A small belt winch pulls wheelchairs up a ramp. Its drum is put into the frame from behind, through open slots in two side cheeks. This piece then closes each slot's working end and carries the drum's journal.

Datum: the drum axis and the cheek's outer face.
- Cheek: 6 mm steel, slot 44.4 mm high with a round end on the axis. Three M6 threads on a 78 mm circle, one pointing to the slot's closed side.
- A flanged bush 30 x 34 x 16, flange 42, is pressed in from the drum side.
- Drum: its flange stands 10 mm inside the cheek's outer face, and its 30 mm journal ends 9 mm outside that face.
- On one side the gear motor, with a 92 mm flange on the same three threads, is bolted against this piece.
- On the other, an M12 switch looks through at the drum, 35 mm behind the axis.
- Load: 1,600 N peak belt pull, shared by both sides.
- 300 a year.

The slot is open to the rear, so the piece must locate itself in the slot's round end and be held there by its screws. A 44 mm spigot, 7.5 mm long, fits the 44.4 mm slot. With the bush's 2 mm flange it reaches 9.5 mm in, which leaves 0.5 mm to the drum's flange on each side. A 92 mm flange, 10 mm thick, lies on the cheek and matches the motor's flange, so the motor gets a full seat.

The 34 mm bore runs right through and holds the bush. At 800 N a side, the journal presses with 800 / (30 x 16) = 1.7 MPa, so the load decides little, and aluminium 6061 is light and quick to turn. Spigot, flange face and bore are turned together and so run true.

Three 6.6 mm holes take the M6 screws. An M12 x 1 thread 35 mm from the axis takes the switch. Both sides use the same piece, and the motor covers the spare opening.

The part in CadQuery (millimetres):

```python
"""Winch bearing unit. z runs outward from the frame's cheek."""

import cadquery as cq

WINCH_PCD = 78
WINCH_TARGET = 35

# (diameter, z) corners
PROFILE = [(36, -7.5), (43, -7.5), (44, -7), (44, 0), (92, 0), (92, 9.5), (91, 10), (35, 10), (34, 9.5), (34, -6.5)]

unit = (
    cq.Workplane("XZ")
    .polyline([(d / 2, z) for d, z in PROFILE])
    .close()
    .revolve(360, (0, 0, 0), (0, 1, 0))
    .faces(">Z")
    .workplane(origin=(0, 0, 10))
    .polarArray(WINCH_PCD / 2, -90, 360, 3)
    .hole(6.6)
    .pushPoints([(0, WINCH_TARGET)])
    .hole(12)
)

result = unit
```
